The rear pivot of an air cylinder needs a bracket that holds a spherical bearing, 26 mm outside and 12 mm wide, with its centre 25 mm from the cylinder's end face, and carries 1,257 N of push and 1,056 N of pull. The end face has a 34.9 mm boss standing 4 mm proud and four M6 threads on a 38 mm square about it, which begin 5 mm down and accept screws to 16 mm; the machine's 12 mm pin sits in a fork with a 16 mm gap, whose cheeks reach 12 mm past the pin toward the cylinder, and the bracket must swing 5 degrees sideways in it. Everything stays within 60 mm square and 22 mm behind the pin, in a dusty workshop, for 5,000 cylinders a year.

Cut from solid, this shape starts as a block of 53.5 × 52 × 43 mm, 0.94 kg of steel, most of it chips. A sand casting in ductile iron comes close to shape and suits 5,000 a year. The base and its recess are milled first as the datum, then the cheeks, screw seats and bearing seat. The rest is painted.

The lug is 12 mm thick with an 18 mm end radius. In a 16 mm gap its tip touches at about 6.5 degrees, beyond the 5 asked. Beside the bearing (36 − 26) × 12 = 120 mm² remains, so the pull gives 9 MPa. The seat is bored to 25.98 mm for a press fit.

The plate is 10 mm thick, with a 35 mm recess, 4.5 mm deep, that centres it on the boss. Screw seats are sunk to 4.5 mm, so an M6 x 20 screw reaches 15.5 mm and does not bottom. Its head stands 0.5 mm above the plate. With seats at 5.5 mm and the bracket swung 5 degrees, the heads on one side run up to 0.6 mm into the fork's cheeks if these are wider than the 28 mm between the heads; at 4.5 mm they clear such cheeks by 0.4 mm. Between the screw bosses the plate steps down to 7 mm.

CAD program (FreeCAD, mm):

```python
"""Eye bracket."""

import FreeCAD as App
import Part
from FreeCAD import Vector
from math import cos, radians, sin, tan

SQUARE = 52
BOLT_SQUARE = 38
LEAD = 0.5  # lead-in of the bearing seat and the recess
DRAFT = 1
FLOOR_R = 0.5
EYE_AT, EYE_R, LUG_T = 25, 18, 12
PLATE_W, PLATE_T, PLATE_R, PLATE_EDGE, PLATE_DRAFT = 53.5, 10, 5.5, 1.2, 1  # PLATE_W runs along the pin; across it the plate measures SQUARE
SCOOP_W, SCOOP_FLOOR, SCOOP_R, BOSS_R = 23, 7, 2.5, 5  # the plate steps down between its screw bosses
LUG_ROOT_T, LUG_ROOT_H, LUG_ROOT_R, LUG_BLEND, CHEEK_BLEND, LUG_DRAFT = 15.5, 0.6, 1, 3, 2, 1.5
SCREW_SEAT = 4.5  # low enough for the heads to clear wide fork cheeks at 5 degrees of swing
SCREW_HOLE_D = 6.6
SCREW_SINK_D = 11
RECESS_D, RECESS_DEPTH = 35, 4.5
RACE_D = 26
RACE_PRESS = 0.02
CORNERS = [(x * BOLT_SQUARE / 2, y * BOLT_SQUARE / 2) for x, y in ((1, 1), (-1, 1), (-1, -1), (1, -1))]


def slope(angle):
    return tan(radians(angle))


def rounded(corners):
    """A closed wire through (x, y, z, radius) corners."""
    points = [Vector(x, y, z) for x, y, z, r in corners]
    turns = []
    for i, p in enumerate(points):
        r = corners[i][3]
        if r == 0:
            turns.append((p, None, p))
            continue
        u = (points[i - 1] - p).normalize()
        v = (points[(i + 1) % len(points)] - p).normalize()
        half = u.getAngle(v) / 2
        inward = (u + v).normalize()
        reach = r / tan(half)
        turns.append((p + u * reach, p + inward * (r / sin(half) - r), p + v * reach))
    edges = []
    for i, (start, middle, end) in enumerate(turns):
        if middle is not None:
            edges.append(Part.Arc(start, middle, end).toShape())
        edges.append(Part.LineSegment(end, turns[(i + 1) % len(turns)][0]).toShape())
    return Part.Wire(edges)


def rims(shape, d, *levels, axis=Vector(0, 0, 1)):
    """The round edges of diameter d at these levels along an axis."""
    return [edge for edge in shape.Edges if isinstance(edge.Curve, Part.Circle)
            and abs(2 * edge.Curve.Radius - d) < 1e-3
            and any(abs(edge.Curve.Center.dot(axis) - level) < 1e-3 for level in levels)]


def round_top(shape, z, radius):
    """Fillet all edges of the top face at height z."""
    return shape.makeFillet(radius, [e for e in shape.Edges if abs(e.CenterOfMass.z - z) < 1e-3])


def base_outline(z):
    """The drafted outline of the whole plate at height z."""
    inset = z * slope(PLATE_DRAFT)
    x, y, r = PLATE_W / 2 - inset, SQUARE / 2 - inset, PLATE_R - inset
    return rounded([(x, -y, z, r), (x, y, z, r), (-x, y, z, r), (-x, -y, z, r)])


def boss_outline(waist, z):
    """The drafted outline of the scooped plate at height z."""
    inset = z * slope(PLATE_DRAFT)
    x, y, r = PLATE_W / 2 - inset, SQUARE / 2 - inset, PLATE_R - inset
    sx, sy = SCOOP_W / 2 + inset, waist - inset
    boss_r, scoop_r = BOSS_R - inset, SCOOP_R + inset
    return rounded([
        (x, -y, z, r), (x, y, z, r),
        (sx, y, z, boss_r), (sx, sy, z, scoop_r), (-sx, sy, z, scoop_r), (-sx, y, z, boss_r),
        (-x, y, z, r), (-x, -y, z, r),
        (-sx, -y, z, boss_r), (-sx, -sy, z, scoop_r), (sx, -sy, z, scoop_r), (sx, -y, z, boss_r),
    ])


def eye_plate(waist):
    """The plate, scooped out between its screw bosses from each edge in to the lug's foot."""
    plate = Part.makeLoft([boss_outline(waist, 0), boss_outline(waist, PLATE_T)], True, True)
    plate = round_top(plate, PLATE_T, PLATE_EDGE)
    base = Part.makeLoft([base_outline(0), base_outline(SCOOP_FLOOR)], True, True)
    base = round_top(base, SCOOP_FLOOR, FLOOR_R)
    return plate.fuse(base).removeSplitter()


def eye_casting():
    """Plate and lug before machining, but without the stock to be milled off the base: finished base at z = 0, the lug across x."""
    touch = (EYE_R * cos(radians(LUG_DRAFT)), EYE_AT + EYE_R * sin(radians(LUG_DRAFT)))
    foot = touch[0] + (touch[1] - SCOOP_FLOOR) * slope(LUG_DRAFT)
    apex = EYE_AT + EYE_R / sin(radians(LUG_DRAFT))  # where the drafted flanks would meet; rounded there, they run into the eye
    cheek = LUG_ROOT_T / 2
    crest = cheek - (SQUARE - PLATE_T) * slope(DRAFT)
    toe = foot + LUG_BLEND
    flanks = rounded([(-LUG_ROOT_T, y, z, r) for y, z, r in (
        (toe, 0, 0), (toe, SCOOP_FLOOR, 0), (foot, SCOOP_FLOOR, LUG_BLEND),
        (0, apex, EYE_R),
        (-foot, SCOOP_FLOOR, LUG_BLEND), (-toe, SCOOP_FLOOR, 0), (-toe, 0, 0))])
    lug = Part.Face(flanks).extrude(Vector(2 * LUG_ROOT_T, 0, 0))
    cheeks = rounded([(x, -SQUARE, z, r) for x, z, r in (
        (LUG_ROOT_T, 0, 0), (LUG_ROOT_T, PLATE_T, 0), (cheek, PLATE_T, CHEEK_BLEND), (crest, SQUARE, 0),
        (-crest, SQUARE, 0), (-cheek, PLATE_T, CHEEK_BLEND), (-LUG_ROOT_T, PLATE_T, 0), (-LUG_ROOT_T, 0, 0))])
    lug = lug.common(Part.Face(cheeks).extrude(Vector(0, 2 * SQUARE, 0)))
    return lug.fuse(eye_plate(foot)).removeSplitter()


seat_d = RACE_D - RACE_PRESS
eye = eye_casting()

# the lug's milled cheeks
low = PLATE_T + LUG_ROOT_H
for side in (1, -1):
    near, far = side * LUG_T / 2, side * (LUG_T / 2 + SQUARE)
    milled = rounded([(x, -SQUARE, z, LUG_ROOT_R) for x, z in (
        (near, low), (far, low), (far, low + SQUARE), (near, low + SQUARE))])
    eye = eye.cut(Part.Face(milled).extrude(Vector(0, 2 * SQUARE, 0)))
eye = eye.removeSplitter()

seat = Part.makeCylinder(seat_d / 2, LUG_T, Vector(0, 0, -LUG_T / 2))
seat.Placement = App.Placement(Vector(0, 0, EYE_AT), App.Rotation(Vector(0, 1, 0), 90)) * seat.Placement
eye = eye.cut(seat)
eye = eye.cut(Part.makeCylinder(RECESS_D / 2, RECESS_DEPTH)).removeSplitter()
eye = eye.makeChamfer(LEAD, rims(eye, seat_d, LUG_T / 2, axis=Vector(1, 0, 0)) + rims(eye, RECESS_D, 0))

for x, y in CORNERS:
    eye = eye.cut(Part.makeCylinder(SCREW_HOLE_D / 2, PLATE_T, Vector(x, y, 0)))
    eye = eye.cut(Part.makeCylinder(SCREW_SINK_D / 2, PLATE_T - SCREW_SEAT, Vector(x, y, SCREW_SEAT)))

result = eye
Part.show(result)
```
